This gear takes torque from the sun of a wheel hub and passes it to a smaller pinion on the same axis.

- Datum: the wheel's mid-plane, z toward the pinion's teeth.
- Sun: module 1, 12 teeth, profile shift +0.4, z = -8 to 3; centres 33 mm apart. Ratio 4.5.
- Pinion shaft: seat 12.03 mm; its teeth form a stop at z = 2. Key 4 × 4 × 10, centred at z = -4.2.
- Thrust shim, 16 mm outside: face at z = -10.5.
- Below the teeth, a wheel bearing begins at z = -7.5, 22 mm from the planet's axis, and a standing cup at z = -8.5, 15 mm from it.
- Nearest neighbour: a standing 10 mm sleeve, 33.8 mm between axes.
- Peak: 0.5 kN at the teeth, 13 N m, both ways, in grease.
- Both sets of teeth must be timed to each other within 0.01 mm.
- Three per hub, 900 a year.

A 12-tooth sun and a ratio of 4.5 give 54 teeth. The sun's shift of +0.4 is balanced by -0.4 here, which keeps the 33 mm centres. It also brings the tip radius down to 27.6 mm, leaving 1.2 mm to the sleeve.

The teeth are 8.5 mm wide, from z = -6.5 to 2, within the sun's length. Below them only a 26 mm hub goes on into the cup. It ends at -10.4, 0.1 mm off the shim, and lengthens the bore to 12.4 mm.

That length carries the torque by press fit. With 0.03 mm of interference and about 200 MPa: 0.12 × 200 × π × 12² / 2 × 12 = 65 N m, against 13. The key is a reserve. Its slot is 0.1 mm wide of the key, so a fixture can time the teeth while the wheel is pressed on.

Hobbed 16MnCr5 is case-hardened for wear, and the bore is ground afterwards for the fit.

The model, in build123d:

```python
"""Planet wheel."""

import math
from build123d import *

EDGE = 0.5  # lead-in chamfer
KEYWAY = {3: (1.8, 1.4), 4: (2.5, 1.8), 5: (3, 2.3)}  # DIN 6885: depth in the shaft, depth in the hub
HUB_MODULE = 1
WHEEL_TEETH = 54
SUN_SHIFT = 0.4
HUB_BACKLASH = 0.06
MOTOR_PLATE_FLOOR = 11.5
SHIM = (10, 16, 1)
PLANET_WHEEL_TOP, PLANET_WHEEL_FACE, PLANET_HUB_D, PLANET_SEAT_D, PLANET_PLAY = 2, 8.5, 26, 12, 0.1
PLANET_KEY_PLAY = 0.1  # an indexing fixture times each wheel to its pinion within 0.01 as it is pressed on; the fit carries 65 N m and the key only backs it up


def polar(r, angle):
    return (r * math.cos(math.radians(angle)), r * math.sin(math.radians(angle)))


PLANET_FOOT = -MOTOR_PLATE_FLOOR + SHIM[2] + PLANET_PLAY


def half_section(*corners):
    """Half a turned section. A corner is (diameter, z), or (diameter, z, chamfer); a negative chamfer is a radius."""
    with BuildSketch(Plane.XZ) as section:
        Polygon(*[(c[0] / 2, c[1]) for c in corners], align=None)
        for d, z, size in (c for c in corners if len(c) == 3):
            corner = section.vertices().sort_by_distance((d / 2, z, 0))[0]
            chamfer(corner, size) if size > 0 else fillet(corner, -size)
    return section.sketch


def tooth_flank(module, teeth, shift, backlash, radii):
    """Half the angle that an involute tooth of 20 degrees covers at each radius."""
    pressure = math.radians(20)
    base = module * teeth / 2 * math.cos(pressure)
    involute = lambda a: math.tan(a) - a
    half = (math.pi / 2 + 2 * shift * math.tan(pressure) - backlash / module) / teeth + involute(pressure)
    return [math.degrees(half - involute(math.acos(min(base / r, 1)))) for r in radii]


def gear_sketch(z, module, teeth, shift=0, backlash=0, addendum=1, dedendum=1.25):
    """The outline of a spur gear at height z, with a tooth on +x."""
    pitch = module * teeth / 2
    root, tip = pitch + module * (shift - dedendum), pitch + module * (shift + addendum)
    foot = max(root, pitch * math.cos(math.radians(20)))
    radii = (foot, (foot + tip) / 2, tip)
    half = tooth_flank(module, teeth, shift, backlash, radii)
    edges, step = [], 360 / teeth
    for a in (k * step for k in range(teeth)):
        for side in (-1, 1):
            edges.append(Edge.make_three_point_arc(*[polar(r, a + side * h) for r, h in zip(radii, half)]))
            if foot > root:
                edges.append(Edge.make_line(polar(root, a + side * half[0]), polar(foot, a + side * half[0])))
        edges.append(Edge.make_three_point_arc(*[polar(tip, a + side * half[2]) for side in (-1, 0, 1)]))
        edges.append(Edge.make_three_point_arc(*[polar(root, a + b) for b in (half[0], step / 2, step - half[0])]))
    with BuildSketch(Plane.XY.offset(z)) as gear:
        make_face(edges)
    return gear.sketch


def keyed_bore(d, width, z, play=0):
    with BuildSketch(Plane.XY.offset(z)) as keyway:
        Rectangle(d / 2 + KEYWAY[width][1], width + play, align=(Align.MIN, Align.CENTER))
    return keyway.sketch


face = PLANET_WHEEL_TOP - PLANET_WHEEL_FACE
with BuildPart() as wheel:
    extrude(gear_sketch(face, HUB_MODULE, WHEEL_TEETH, -SUN_SHIFT, HUB_BACKLASH), PLANET_WHEEL_FACE)
    revolve(half_section((0, PLANET_FOOT), (PLANET_HUB_D, PLANET_FOOT, EDGE), (PLANET_HUB_D, face), (0, face)), Axis.Z)
    Hole(PLANET_SEAT_D / 2)
    chamfer(wheel.edges().filter_by(GeomType.CIRCLE).filter_by(lambda e: abs(e.radius - PLANET_SEAT_D / 2) < 0.01 and e.is_closed), EDGE)
    extrude(keyed_bore(PLANET_SEAT_D, 4, PLANET_FOOT, PLANET_KEY_PLAY), PLANET_WHEEL_TOP - PLANET_FOOT, mode=Mode.SUBTRACT)

result = wheel.part
```
